Behind the sliding cover of a 480 V drive, a shield must keep fingers off the mains screws. In mm: x from the middle, y forward from the housing floor's front edge, z from that floor's underside.

- Mains screws at x −17.5, −7.5 and 2.5, z 9.5; live heads at y −2.5. A test finger with a ball tip of 4 mm radius must stay 5.5 away, while a screwdriver gets in.
- Their terminal board lies at y −20. Its one fixing screw, with a head 5.5 wide, sits at x 26, z 22 and must stay clear.
- Signal terminals, x ±29.3, from z 22 upward, stay open to the front and need a barrier against the mains.
- Housing walls 64.7 apart, with windows 3 × 8 at y −4, z 20.
- The outer cover slides down over it to open, and is pushed up to shut. Its ribs begin at x ±31.2 and lie at y 3.2 to 5.2; its upper edge is at z 37.
- 50,000 a year.

Touch safety at the three mains screws decides the shape. The shield is a 2 mm plate, injection-moulded in PC-ABS V0, with 5 mm holes for the screwdriver.

A ball tip of 4 mm radius sinks 4 − √(4² − 2.5²) = 0.9 mm into such a hole. From the plate's face to the screw heads is only 4.5 mm, so 3.6 mm would be left. Collars 2 mm high raise this to 5.6 mm.

The plate is cut out round the signal terminals. Below the cut-out a barrier 1.6 mm thick runs back 19.5 mm, to 0.5 mm before the terminal board, and parts mains from signals. It ends at x ±22.2, which leaves 26 − 2.75 − 22.2 = 1 mm to the head of the board's fixing screw.

Two rails guide the outer cover. Each has a lip that reaches outward in front of the cover's rib, and a pointed foot that finds the rib as the cover is pushed up. An arm on each side snaps 0.4 mm into the housing's window, so the shield needs no screws.

The model, in build123d:

```python
"""Front shield, drawn in its place in the drive: y = 0 is the wall behind the drive, and forward is -y.

The brief's y is -134 - y here, and its z is z - 24. The terminal cover is the brief's outer cover.
"""

import math
from build123d import *

WIDTH = 70
HALF = WIDTH / 2
BOTTOM = 10
STEP_Z = 24
WALL, RIB = 2, 1.4
DRAFT, LONG_DRAFT = 1, 0.5
PLAY, CLEARANCE = 0.2, 0.5  # between faces that fit, and between those that only pass
BARB = 0.6
LAND, RAMP = 0.6, 3  # flat of a barb, and height of the lead-ins at the rails' feet
ROOT = 0.5
REAR_WALL = 1.5  # the side walls at their rear edge; they thicken with the draft
MOUTH_Y, SEAM_Z = -137, 61.3  # rear and upper edge of the terminal cover's opening
WINDOW_Y = -130
WINDOW_SIZE = (3, 8)
SHIELD_WINDOW_Z = 44
DRIVER_HOLE = 5
WIRE_MOUTH = 10.2
COLLAR = 7.8
COVER_TOP = SEAM_Z - PLAY
SHIELD_Y, SHIELD_ARM, SHIELD_TIP = -134, 1.2, 0.3  # its rear face, its snap arms and their bevel
TRACK_XS, TRACK_YS, TRACK_ZS, TRACK_LEAD = (29.5, 31.1, 32.7), (-139.2, -141.2), (25, 60.5), 0.8  # rails of the cover and their lead-in
CONTROL_ZS = (46, 174)
CONTROL_SCREWS = [(3, 66), (26, 66), (26, 141), (26, 170)]
ROWS = [(-114, 33.5), (-86, BOTTOM + WIRE_MOUTH)]  # mains and motor terminals: face of the board, height of the screws
ROW_SCREW_X = CONTROL_SCREWS[-1][0]
ROW_XS = (-7.5, 7.5)  # middles of the blocks: the motor screws lie between and beside the mains wires
POST = 6.6
POLE_PITCH = 10
POLES = [-POLE_PITCH, 0, POLE_PITCH]
CUT = Mode.SUBTRACT
SIDES = (-1, 1)


def front(y):
    """The plane at y that looks forward; its coordinates are x and z."""
    return Plane.XZ.offset(-y)


def side(x):
    """The plane at x that looks to the right; its coordinates are y and z."""
    return Plane.YZ.offset(x)


def level(z):
    """The plane at z that looks up; its coordinates are x and y."""
    return Plane.XY.offset(z)


def span(middle, size):
    return middle - size / 2, middle + size / 2


def flip(hand, pair):
    return hand * pair[0], hand * pair[1]


def lean(length, angle=LONG_DRAFT):
    return length * math.tan(math.radians(angle))


def inside(y):
    """Half the width between the housing's side walls."""
    return HALF - REAR_WALL - lean(-y)


def patch(plane, us, vs, radius=0):
    """Sketch of a rectangle between two pairs of limits."""
    with BuildSketch(plane) as sketch:
        with Locations((sum(us) / 2, sum(vs) / 2)):
            Rectangle(abs(us[1] - us[0]), abs(vs[1] - vs[0]))
        if radius:
            fillet(sketch.vertices(), radius)
    return sketch.sketch


def figure(plane, *corners):
    """Sketch of a polygon."""
    with BuildSketch(plane) as sketch:
        Polygon(*corners, align=None)
    return sketch.sketch


def discs(plane, diameter, places=((0, 0),)):
    """Sketch of like circles."""
    with BuildSketch(plane) as sketch:
        with Locations(*places):
            Circle(diameter / 2)
    return sketch.sketch


def drafted(sketch, amount, angle, mode=Mode.ADD):
    """Extrudes a sketch with draft; at a positive angle it narrows as it goes."""
    solids = []
    for face in sketch.faces():
        way = face.normal_at() * math.copysign(1, amount)
        with BuildPart() as prism:
            extrude(face, abs(amount), dir=way)
            draft([wall for wall in prism.faces() if abs(wall.normal_at().dot(way)) < 0.5], Plane(face.center(), z_dir=way), angle)
        solids.append(prism.part)
    add(solids, mode=mode)


def creases(shape, way):
    """The edges at which two faces meet at an angle: outside (1) or inside (-1) corners."""
    met, found = {}, ShapeList()
    for face in shape.faces():
        for edge in face.edges():
            normal = face.normal_at(edge @ 0.5)
            if way * normal.cross(met.setdefault(edge, normal)).dot(edge % 0.5) > 0.5:
                found.append(edge)
    return found


def hollows(shape):
    return creases(shape, -1)


def lying(edges, plane):
    """Those of the edges that lie in a plane."""
    return ShapeList(edge for edge in edges if all(plane.contains(edge @ t, 0.01) for t in (0, 0.5, 1)))


def poles(row):
    """Places (x, z) of the screws of the mains (0) or motor (1) terminals."""
    return [(ROW_XS[row] + x, ROWS[row][1]) for x in POLES]


half, face_y = inside(MOUTH_Y) - PLAY / 2, SHIELD_Y - WALL
(row_y, _), (inner_x, neck_x, head_x), foot_z = ROWS[0], TRACK_XS, TRACK_ZS[0]
with BuildPart() as shield:
    # Plate over the mains terminals, open round the signal terminals
    extrude(patch(front(SHIELD_Y), (-half, half), (STEP_Z, COVER_TOP)), WALL)
    extrude(patch(front(SHIELD_Y), (-inner_x, inner_x), (CONTROL_ZS[0], COVER_TOP)), WALL, mode=CUT)
    drafted(discs(front(face_y), COLLAR, poles(0)), WALL, DRAFT)
    drafted(discs(front(face_y - WALL), DRIVER_HOLE, poles(0)), -2 * WALL, LONG_DRAFT, mode=CUT)
    # Barrier between mains and signals
    drafted(patch(front(SHIELD_Y), span(0, 2 * ROW_SCREW_X - POST - 1), span(CONTROL_ZS[0] - WALL, RIB + PLAY)), SHIELD_Y - row_y + CLEARANCE, LONG_DRAFT)
    fillet(lying(hollows(shield), front(SHIELD_Y)), ROOT)
    for hand in SIDES:
        # Rail of the terminal cover, pointed at its foot
        drafted(patch(front(face_y), flip(hand, (inner_x, neck_x)), TRACK_ZS), face_y - TRACK_YS[1], LONG_DRAFT)
        drafted(patch(front(TRACK_YS[0]), flip(hand, (inner_x + PLAY, head_x)), TRACK_ZS), TRACK_YS[0] - TRACK_YS[1], DRAFT)
        for x, ys in ((neck_x, (face_y, TRACK_YS[0])), (head_x, TRACK_YS)):
            lead = [(x - TRACK_LEAD, foot_z), (x + TRACK_LEAD, foot_z), (x + TRACK_LEAD, foot_z + 2 * RAMP)]
            extrude(figure(front(sum(ys) / 2), *[(hand * u, z) for u, z in lead]), (ys[0] - ys[1]) / 2, both=True, mode=CUT)
        lead = [(TRACK_YS[0], foot_z), (TRACK_YS[0] - TRACK_LEAD, foot_z), (TRACK_YS[0], foot_z + RAMP)]
        extrude(figure(side(hand * HALF), *lead), HALF - neck_x + TRACK_LEAD, both=True, mode=CUT)
        # Snap arm for the housing's window
        catch_y, tip_y = span(WINDOW_Y, WINDOW_SIZE[0] - PLAY)
        barb_x = inside(WINDOW_Y) + BARB - PLAY
        drafted(patch(front(SHIELD_Y), flip(hand, (half - SHIELD_ARM, half)), span(SHIELD_WINDOW_Z, WINDOW_SIZE[1])), SHIELD_Y - tip_y, LONG_DRAFT)
        barb = [(half - SHIELD_TIP, catch_y), (barb_x, catch_y), (barb_x, catch_y + LAND), (half - SHIELD_TIP, tip_y)]
        extrude(figure(level(SHIELD_WINDOW_Z), *[(hand * x, y) for x, y in barb]), WINDOW_SIZE[1] / 2 - PLAY, both=True)
    fillet(lying(hollows(shield).filter_by(Axis.Z), front(SHIELD_Y)), ROOT)
    fillet([edge for edge in lying(hollows(shield), front(face_y)) if abs(edge.center().X) > inner_x + PLAY and edge.length > WALL], ROOT)

result = shield.part
```
